The front half of a robot's head, which frames its touch screen.

- Datum: the screen's centre, on the joint plane with the rear half; x across, y up, z forward.
- Rear half: 508 mm wide, its top at y = 107. Screws come through it at x ±150, y 79 and at x ±92, y 30. Its window is 446 mm wide and reaches up to y = 36; the part round the screen hangs into it, 266 mm wide there and 218 mm at its lower edge, y = -68.
- Screen module: 165 x 100 x 5 mm, glued behind a 2 mm window panel. The panel is 194 mm wide at y = -56 and 248 mm at y = 64, with corners of 20 and 14 mm. Its face is at z = 18.
- A ranging sensor's 6 mm nose looks out at x -99, y 35.
- Trims on both uprights meet it at y = -78. They stand 18 mm proud, and the joint leans 3 degrees.
- Visitors press the screen and may push with 100 N; wiped daily with disinfectant.
- 200 a year, for at least three years.

This is the face that visitors touch, with a recess, an opening and hidden screw bosses in one shell. Over 600 pieces a simple two-part mould is justified, and everything here is drawn forward or back without slides. PC-ABS is tougher than ABS under knocks, and paint gives the finish.

The wall is 3 mm and the shell 18 mm deep, level with the trims. It stays 2 mm inside the rear half's outer edge, so a small mismatch there reads as a step and not as a fault. Round the window the two halves are flush, and a mismatch shows. The panel lies in a 2 mm recess with 0.3 mm of play. The 166 x 101 mm opening for the screen leaves a ledge of at least 5 mm to glue the panel to.

Four 7.5 mm bosses take 3.5 mm thread-forming screws from behind, so none shows. The lower ends lean 3 degrees, which matches the trims and lets the mould's halves shut without rubbing.

CAD program (build123d, mm):

```python
"""Crown front, the front half of the head. Here y = 0 lies 1208 mm below the screen's centre; x and z are as in the brief."""

from functools import cache
from math import radians, tan
from build123d import *

SIDES = (-1, 1)
PILOT = {2.9: 2.3, 3.5: 2.8, 4.2: 3.3}  # for thread-forming screws
LEAD_IN = 0.5
PANEL_PLAY = 0.2  # of the ranging sensor's nose in its hole, on the diameter
WALL = 3
DRAFT = 1
INNER_R, ROOT_R = WALL / 2, 1  # in the shell's inside corners, and at the feet of its bosses
SHUT_OFF = 3  # the shell's open lower ends lean by this to its pull, so that the mould's halves shut without rubbing
LOOP_HALF = 254
WINDOW_HALF = 223
REVEAL = 2
UPPER_SEAM = 1130
CROWN_TOP = 1315
FACE_H = 18
FACE_R = 13
BEVEL = 13
CROWN_FLAT, CROWN_DROP, CROWN_R, CROWN_SWEEP = 112, 22, 104, 520
WINDOW_TOP = 1244
WINDOW_R = 60
HEAD_BOTTOM = 1140
HEAD_HALVES = (133, 109)
HEAD_RADII = (14, 32)
HEAD_BEVEL = 5
BEZEL, BEZEL_T = [(97, 1152, 20), (124, 1272, 14)], 2
SCREEN_Y = 1208
SCREEN_CASE = (165, 100, 5)
LENS_AT = (-99, 1243)
RANGER_NOSE = 6
CROWN_SCREWS = [(150, 1287), (92, 1238)]


def level(z):
    return Plane.XY.offset(z)


def patch(plane, x0, x1, y0, y1, r=0):
    """A rectangle by its edges, with round corners."""
    with BuildSketch(plane) as s:
        with Locations(((x0 + x1) / 2, (y0 + y1) / 2)):
            Rectangle(abs(x1 - x0), abs(y1 - y0))
        if r:
            fillet(s.vertices(), r)
    return s.sketch


def outline(plane, corners):
    """A polygon through (x, y) or (x, y, corner radius)."""
    points = [c[:2] for c in corners]
    turn = sum(a[0] * b[1] - a[1] * b[0] for a, b in zip(points, points[1:] + points[:1]))
    with BuildSketch(plane) as s:
        Polygon(*(points if turn > 0 else points[::-1]), align=None)
        for x, y, r in (c for c in corners if len(c) == 3):
            fillet(s.vertices().sort_by_distance((x, y, 0))[0], r)
    return s.sketch


def symmetric(plane, half):
    return outline(plane, half + [(-c[0], *c[1:]) for c in reversed(half)])


def discs(plane, spots, d):
    with BuildSketch(plane) as s:
        with Locations(*spots):
            Circle(d / 2)
    return s.sketch


def block(plane, size, at=(0, 0), r=0):
    """A rectangle by its size and middle."""
    return patch(plane, at[0] - size[0] / 2, at[0] + size[0] / 2, at[1] - size[1] / 2, at[1] + size[1] / 2, r)


def pairs(spots):
    """Each place, and its mirror image across the robot."""
    return [(side * x, y) for side in SIDES for x, y in spots]


def creases(part, *ends):
    """The edges at which a body's faces meet at an angle, but for those in the planes of its open ends."""
    normals = {}
    for face in part.faces():
        for e in face.edges():
            normals.setdefault(e, []).append(face.normal_at(e @ 0.5))
    return [e for e, ways in normals.items() if ways[0].get_angle(ways[-1]) > 20 and not any(end.contains(e @ 0.5, 0.01) for end in ends)]


def seam_plane(along, way):
    """The plane of the shell's leaning ends; the shell's outside is toward +z, and it lies above (1) or below (-1) the plane."""
    return Plane((0, along, 0), x_dir=(1, 0, 0), z_dir=(0, way, -tan(radians(SHUT_OFF))))


def crown_outline(plane, inset):
    return symmetric(plane, [(LOOP_HALF - inset, UPPER_SEAM - 60), (LOOP_HALF - inset, CROWN_TOP - CROWN_DROP - 0.9 * inset, CROWN_R - inset), (CROWN_FLAT, CROWN_TOP - inset, CROWN_SWEEP)])


def crown_window(plane, side, top, head):
    """The opening under the crown, widened by so much at its sides, at its top and round the head."""
    return symmetric(plane, [(WINDOW_HALF + side, UPPER_SEAM - 90), (WINDOW_HALF + side, WINDOW_TOP + top, WINDOW_R + top),
                             (HEAD_HALVES[0] - 0.8 * head, WINDOW_TOP + top, HEAD_RADII[0] + head), (HEAD_HALVES[1] - 0.8 * head, HEAD_BOTTOM + head, HEAD_RADII[1] - head)])


@cache
def crown_front_body(wall=0):
    with BuildPart() as p:
        extrude(crown_outline(Plane.XY, REVEAL + wall), FACE_H - wall, taper=2 * DRAFT)
        fillet([e for e in p.edges().group_by(Axis.Z)[-1] if e.bounding_box().max.Y > UPPER_SEAM], FACE_R - wall)
        loft([crown_window(Plane.XY, 1.2 * wall, 1.2 * wall, wall), crown_window(level(FACE_H), BEVEL + 1.2 * wall, BEVEL + 1.2 * wall, HEAD_BEVEL + wall)], ruled=True, mode=Mode.SUBTRACT)
        split(bisect_by=seam_plane(UPPER_SEAM, 1))
        if wall == WALL:
            fillet(creases(p, seam_plane(UPPER_SEAM, 1), Plane.XY), INNER_R)
    return p.part


def bezel_outline(z, grow=0):
    with BuildSketch(level(z)) as s:
        add(symmetric(Plane.XY, BEZEL))
        if grow:
            offset(amount=grow)
    return s.sketch


@cache
def crown_front_hollows():
    with BuildPart() as p:
        extrude(bezel_outline(FACE_H - BEZEL_T, 0.3), BEZEL_T)
    return p.part


with BuildPart() as p:
    add(crown_front_body())
    add(crown_front_body(WALL), mode=Mode.SUBTRACT)
    extrude(bezel_outline(FACE_H - BEZEL_T - WALL, BEZEL_T), BEZEL_T + LEAD_IN)
    fillet(p.edges(Select.NEW), INNER_R)
    add(crown_front_hollows(), mode=Mode.SUBTRACT)
    extrude(block(Plane.XY, (SCREEN_CASE[0] + 1, SCREEN_CASE[1] + 1), (0, SCREEN_Y), 1), FACE_H, mode=Mode.SUBTRACT)
    extrude(discs(Plane.XY, [LENS_AT], RANGER_NOSE + PANEL_PLAY), FACE_H, mode=Mode.SUBTRACT)
    extrude(discs(Plane.XY, pairs(CROWN_SCREWS), 7.5), FACE_H - WALL + 0.5, taper=-DRAFT)
    fillet(p.edges(Select.NEW), ROOT_R)
    extrude(discs(Plane.XY, pairs(CROWN_SCREWS), PILOT[3.5]), FACE_H - WALL - 1, taper=DRAFT / 2, mode=Mode.SUBTRACT)

result = p.part
```
